Users draw warm vapour through this piece, drip liquid in through it, and swap it for others of the same fitting.

- It plugs into a steel dome with a 12.7 mm neck. A rubber ring of 1 mm cord, in a 14.1 mm groove centred 1.9 mm below the dome's top, holds and seals it.
- The common fitting is a plain spigot of 12.5 ± 0.1 mm, 4 to 5 mm long, with no ring of its own.
- The dome's top is flat out to 17 mm across; the piece should stop there.
- It may rise up to 8 mm above the dome.
- The air passage upstream is 40 mm²; don't throttle it.
- The dome gets hot, the lips must not. Keep it under 2 g.
- Black; 10,000 a year from a metalworking shop without moulds.

Comfort on the lips rules out metal. Black acetal conducts little heat, turns cleanly from rod and needs no mould; at 0.92 cm³ the piece weighs 1.3 g.

The spigot is turned first, 12.5 mm across and 4.3 mm long, so it reaches well past the ring. A 0.3 mm chamfer leads it through the rubber. The shoulder, 15.8 mm across, lands on the dome's flat top.

The 10 mm bore has 79 mm², nearly twice the passage upstream, and leaves 1.25 mm of wall in the spigot. Above the dome the piece stands 6.3 mm, enough to close the lips on without touching steel. The lip is rounded by 0.8 mm outside and 0.4 mm inside.

CAD program (CadQuery, mm):

```python
"""Mouthpiece."""

import cadquery as cq

EDGE = 0.2                            # broken edges
LEAD_IN = 0.3
TIP_D, TIP_H, TIP_BORE, LIP_R, MOUTH_R = 15.8, 6.3, 10, 0.8, 0.4
TIP_SPIGOT_D, TIP_SPIGOT_L = 12.5, 4.3       # 810 mouthpiece

result = (
    cq.Workplane("XY")
    .circle(TIP_D / 2).extrude(TIP_H)
    .faces("<Z").edges().chamfer(EDGE)
    .faces(">Z").edges().fillet(LIP_R)
    .union(
        cq.Workplane("XY", origin=(0, 0, -TIP_SPIGOT_L))
        .circle(TIP_SPIGOT_D / 2).extrude(TIP_SPIGOT_L)
        .faces("<Z").edges().chamfer(LEAD_IN)
    )
    .cut(
        cq.Workplane("XY", origin=(0, 0, -TIP_SPIGOT_L))
        .circle(TIP_BORE / 2).extrude(TIP_SPIGOT_L + TIP_H)
    )
    .faces(">Z").edges(cq.selectors.RadiusNthSelector(0)).fillet(MOUTH_R)
)
```
